Design the running wheel for a small carriage that shuttles 90 mm along a beam, some two million cycles a year.

- It runs on a hardened round rod of 6 mm, whose centre lies 20.2 mm from the wheel's axis, in the bearing's middle plane. The rod is sunk into the beam, whose face lies 19.1 mm from that axis.
- It must guide sideways in both directions: up to 400 N along its axis.
- It turns on a sealed double-row bearing, 10 × 26 × 12 mm, which must not creep out of it.
- The carriage plate is 15 mm from the bearing's middle plane on one side, and a spanner about 6 mm thick has to pass between.
- Oily air, with some plastic dust.
- Four per machine, 2,400 a year.

A 90 degree V touches the rod on both flanks, so one groove carries weight and side load. With the rod's centre 20.2 mm out, the flanks would meet at a radius of 16 mm. A small flat at 16.6 mm cuts that corner off, so the grinding wheel needs no sharp edge; the flanks hold the rod 0.6 mm clear of it. The rim is at 18.7 mm, just beyond the contact at 18.1 and 0.4 mm short of the beam.

The contact is small and rolls millions of times, so the wheel is 100Cr6: turned with stock, hardened to 60 HRC, then ground in groove and bore.

The bore is 25.99 mm for a light press. A 1.5 mm lip stops the bearing on one side and a circlip on the other. The wheel reaches 7.5 mm toward the plate, which leaves 7.5 mm for the spanner, and 9 mm the other way to back up the circlip's groove.

The model, in CadQuery:

```python
"""Roller. A V roller on a two-row 3000 bearing, which a circlip holds against its shoulder; z = 0 is the middle of the groove."""

import cadquery as cq

ROLLER_R = 18.7
ROLLER_W = 15
ROLLER_VEE = 16
ROLLER_BEARING = (10, 26, 12)
ROLLER_OUTER = 9
SNUG = 0.01
GROOVE = {26: (27.2, 1.3), 28: (29.4, 1.3), 62: (65, 2.15)}  # for bore circlips, DIN 472


def turned(points):
    """A half section (radius, z), revolved about z."""
    return cq.Workplane("XZ").polyline(points).close().revolve(360, (0, 0), (0, 1))


half, bore, width, depth = ROLLER_W / 2, (ROLLER_BEARING[1] - SNUG) / 2, ROLLER_BEARING[2] / 2, ROLLER_R - ROLLER_VEE
groove_d, groove_w = GROOVE[ROLLER_BEARING[1]]

roller = turned([
    (bore - 1.5, -half),
    (ROLLER_R - 0.5, -half),
    (ROLLER_R, 0.5 - half),
    (ROLLER_R, -depth),
    (ROLLER_VEE + 0.6, -0.6),
    (ROLLER_VEE + 0.6, 0.6),
    (ROLLER_R, depth),
    (ROLLER_R, ROLLER_OUTER - 0.5),
    (ROLLER_R - 0.5, ROLLER_OUTER),
    (bore + 0.5, ROLLER_OUTER),
    (bore, ROLLER_OUTER - 0.5),
    (bore, -width),
    (bore - 1.5, -width),
])
roller = roller.cut(cq.Workplane("XY").workplane(offset=width).circle(groove_d / 2).extrude(groove_w))

result = roller
```
